Each side of an underwater vehicle carries a long boom rail, and this part hangs the rail from the side frame.

The rail is a 40 mm square tube that lies against the frame's outer face. Its top is the datum for heights. It has two upright 13 mm holes, 110 mm apart, on its centreline, 20 mm from the frame. The frame is 20 mm thick, with one 13 mm hole midway between those two, 17.5 mm above the rail. The bolt for it is M12 x 110, as used elsewhere on the boom. Its nut and two washers take 19.4 mm.

At launch the rail pushes aft with up to 1.4 kN. The part is always in seawater, and people handle the boom on deck, so it should have no sharp outer corners. We need 24 a year.

The rail must be held from above and the frame from the side, so the part is a block with bolts in two directions. It is cut from PP plate 35 mm thick, which doesn't corrode. At that thickness the frame's bolt runs through mid-height, 17.5 mm above the rail.

The block is 150 mm long. That puts 13.5 mm of plastic outside each upright 13 mm hole. The cross hole lies midway between them, so the bolts can't meet.

It is 65 mm wide. With 20 mm of frame and 19.4 mm for nut and washers, that uses 104.4 mm of the 110 mm bolt. The width also gives the bolt a long bearing: 1,400 / (12 × 65) = 1.8 MPa, which PP bears for long. Half the push on each upright bolt gives 1.7 MPa.

The two outer corners have 16 mm radii, for hands and ropes. Those at the frame have 3 mm.

The model, in CadQuery:

```python
"""Rail hanger."""

import cadquery as cq

SIDES = (-1, 1)  # either way from the middle, along the rail
CLEAR = {3: 3.4, 4: 4.5, 5: 5.5, 6: 6.6, 8: 9, 10: 11, 12: 13}
TUBE = 40
HANGER = (150, 65, 35)
HANGER_BOLT = 55
BLOCK_R = 8

long, wide, high = HANGER
result = (
    cq.Workplane("XY")
    .box(long, wide, high, centered=(True, False, False))
    .edges("|Z and <Y")
    .fillet(3)
    .edges("|Z and >Y")
    .fillet(2 * BLOCK_R)
    .faces(">Z")
    .workplane(origin=(0, 0, high))
    .pushPoints([(s * HANGER_BOLT, TUBE / 2) for s in SIDES])
    .hole(CLEAR[12])
    .faces(">Y")
    .workplane(origin=(0, wide, high / 2))
    .hole(CLEAR[12])
)
```
